After each squeeze a pair of pliers has to open by itself, in any position, and stay against its opening stop without rattling. Design the spring.

- Datum: a 5.9 mm pivot pin, which the spring may use for support.
- Room along the pin: 8.5 mm between two cheeks. Round it: clear to 12 mm from the axis.
- The handles are channels, 8.5 mm wide inside. With the tool open, the spring can press outward on their floors about 20 mm to each side of the pin and 13 mm below it.
- Closing turns the handles toward each other by 46° in all.
- Torque when open: at least 20 N·mm, to beat weight and friction.
- Torque when shut: at most 730 N·mm, so that the hand feels no more than 10 N at 73 mm.
- Life: 10,000 strokes, lightly oiled.
- Quantity: 100,000 a year.

The room is a short ring round a pin, which suits a torsion spring with one leg in each handle. It is coiled from patented spring wire to EN 10270-1 SH.

With 1.6 mm wire, a 13 mm mean diameter and 3.24 turns, the coil is about 7 mm wide, so it floats freely in the 8.5 mm. Its 11.4 mm bore hangs loosely on the pin and still clears it as closing winds the coil tighter.

The legs are 22 mm long and reach the handle floors. Counting their bending as 0.36 turn, the rate is 206,000 × 1.6⁴ / (64 × 13 × 3.6) = 450 N·mm/rad, or 7.9 N·mm per degree.

Fitted wound up by 15°, it gives 118 N·mm open and about 480 N·mm shut, which is 6.6 N at the hand. The shut stress is 32 × 480 / (π × 1.6³) ≈ 1,190 MPa. That leaves little room for more preload, so the return is gentle near the stop.

The model shows the spring fitted in the open tool, with its legs 93° apart. It must be coiled so that they stand 108° apart when free, or the 15° of preload is lost and nothing holds the tool open.

The model, in CadQuery:

```python
"""Spring, as fitted in the open tool: already wound up by 15 degrees.

Origin on the coil's axis, which hangs 2.75 mm below the pin's; Z along the pin, X down.
"""

from math import cos, radians, sin
import cadquery as cq

WIRE, COIL_R, PITCH, TURNS = 1.6, 6.5, 1.65, 3
LEG = 22
LEG_SLOPE = 43.6
WRAP = 360 * TURNS + 2 * LEG_SLOPE


def spring_coil():
    """The centre line of the coil, about Z."""
    rise = PITCH * WRAP / 360
    helix = cq.Wire.makeHelix(PITCH, rise, COIL_R, center=cq.Vector(0, 0, -rise / 2), lefthand=True)
    return helix.rotate(cq.Vector(0, 0, 0), cq.Vector(0, 0, 1), 180 + LEG_SLOPE)


def spring_legs():
    """Root and direction of each leg; they hang toward +X."""
    lean = radians(LEG_SLOPE)
    coil = spring_coil()
    return [(coil.positionAt(end), cq.Vector(sin(lean), side * cos(lean), 0)) for end, side in ((0, -1), (1, 1))]


coil = spring_coil()
spring = (
    cq.Workplane(cq.Plane(origin=coil.positionAt(0), normal=coil.tangentAt(0)))
    .circle(WIRE / 2)
    .sweep(coil, isFrenet=True)
)
for root, way in spring_legs():
    end_face = spring.faces("%PLANE").faces(cq.selectors.NearestToPointSelector(root.toTuple())).val()
    spring = spring.union(cq.Workplane(obj=cq.Solid.extrudeLinear(end_face, way * LEG)))

result = spring
```
